The spindle turns a centrifuge's rotor at 2,000 rpm inside a vacuum chamber with solvent vapour; 300 a year. Heights count from the underside of the lower of two bearings (15 mm bore, at 0 to 9 and 22 to 31 mm) in a fixed hub that ends at 36 mm. Below, a magnet disc with an 8 mm bore reaches from 0 to −18.5 mm and has a set screw at −4.5 mm that presses 3.5 mm from the axis; above, the rotor has a 16 mm bore, must sit at 41.2 mm and is turned by a 5 mm cross pin 9 mm higher, while an M8 knob comes down its bore, with its thread's end at 61.7 mm and its thicker shank at 76.2 mm. It takes 0.8 N m, 55 N downward and 1,250 N of clamping from the knob.

One turned piece in 316 stainless keeps the rotor's seat, both bearings and the magnet disc on one axis, and stands the vapour.

The bearing journal is 15.005 mm, a light press in the rings, and a 19 mm shoulder stops on the upper inner ring. Above it a 44 mm collar forms the rotor's seat and runs 1.5 mm clear of the hub. The upper journal is 15.95 mm for the 16 mm bore. Its last 6 mm taper to about 12 mm, so the rotor finds its way on.

The M8 thread goes in from the top, at 72.7 mm, and its drilling ends 4 mm above the hole for the cross pin.

The weakest section in torsion is the lower stub, 7.96 mm with a flat for the set screw. Counted as a 7.5 mm round it sees 16 x 800 / (π x 7.5³) = 10 MPa, which is little for this steel.

The model, in build123d:

```python
"""Spindle."""

from build123d import *

UP = (0, 0, 1)
RIGHT = (1, 0, 0)
BACK = (0, 1, 0)
BASE = (Align.CENTER, Align.CENTER, Align.MIN)
CUT = Mode.SUBTRACT
WELL = 140
AIR_GAP = 0.8
CARRIER_L = 18.5
CARRIER_BOSS = 19
SHAFT_D = 8
FLAT = 3.5
MAGNET_PROUD = 1.5
BEARING_BORE = 15
BEARING_TOP = 31
HUB_L = 36
INNER_SEAT = BEARING_BORE + 0.005
CARRIER_GAP = AIR_GAP + MAGNET_PROUD
HUB_Z = WELL + CARRIER_GAP + CARRIER_L
SEAT = 202
SEAT_D = 44
STUB_L = 18
JOURNAL_D = 15.95
PIN_D = 5
PIN_Z = 9
DISH = 32
KNOB_THREAD = 8


def at(x, y, z, way=UP):
    """A place whose z points along way."""
    return Plane((x, y, z), x_dir=BACK if way[0] else RIGHT, z_dir=way).location


def section(corners, plane=Plane.XZ):
    """A closed sketch; a third number rounds that corner."""
    with BuildSketch(plane) as sketch:
        Polygon(*[c[:2] for c in corners], align=None)
        for c in corners:
            if len(c) == 3:
                fillet(sketch.vertices().sort_by_distance((c[0], c[1], 0))[0], c[2])
    return sketch.sketch


def holes(places, d, base=0, depth=7):
    """Holes at the places of fasteners, in a piece whose origin stands at the height base."""
    with Locations(*[Pos(0, 0, -base) * p for p in places]):
        Cylinder(d / 2, 2 * depth, mode=CUT)


def rod(d, z0, z1, mode=Mode.ADD):
    with Locations((0, 0, z0)):
        Cylinder(d / 2, z1 - z0, align=BASE, mode=mode)


def slab(size, z0, z1, mode=Mode.ADD, centre=(0, 0)):
    with Locations((*centre, z0)):
        Box(*size, z1 - z0, align=BASE, mode=mode)


PITCH = {3: 0.5, 4: 0.7, 5: 0.8, 6: 1, 8: 1.25}


def tapped(places, d, depth, drilled=None):
    """Tapped holes that go down from their places."""
    with Locations(*places):
        rod(d, -depth, 0, CUT)
        if drilled:
            rod(d - PITCH[d], -drilled, 0, CUT)


COLLAR, STUB_TOP = SEAT - HUB_Z, SEAT - HUB_Z + DISH - 0.5
SPINDLE_LOWER = [(SHAFT_D / 2 - 0.5, -STUB_L), (SHAFT_D / 2 - 0.02, 0.5 - STUB_L), (SHAFT_D / 2 - 0.02, 0.5), (INNER_SEAT / 2 - 0.5, 0.5), (INNER_SEAT / 2, 1.5),
                 (INNER_SEAT / 2, BEARING_TOP), (CARRIER_BOSS / 2, BEARING_TOP), (CARRIER_BOSS / 2, HUB_L + 1.5), (SEAT_D / 2, HUB_L + 1.5)]
SPINDLE_UPPER = [(SEAT_D / 2, COLLAR), (JOURNAL_D / 2, COLLAR), (JOURNAL_D / 2, STUB_TOP - 6), (JOURNAL_D / 2 - 2, STUB_TOP)]
FLAT_TO, KNOB_TAP = -1.5, (13.5, 16)

with BuildPart() as part:
    revolve(section([(0, -STUB_L), *SPINDLE_LOWER, *SPINDLE_UPPER, (0, STUB_TOP)]), Axis.Z)
    slab((2, SHAFT_D), -STUB_L, FLAT_TO, CUT, (FLAT + 1, 0))
    holes([at(0, 0, COLLAR + PIN_Z, RIGHT)], PIN_D, depth=JOURNAL_D)
    tapped([Pos(0, 0, STUB_TOP)], KNOB_THREAD, *KNOB_TAP)

result = part.part
```
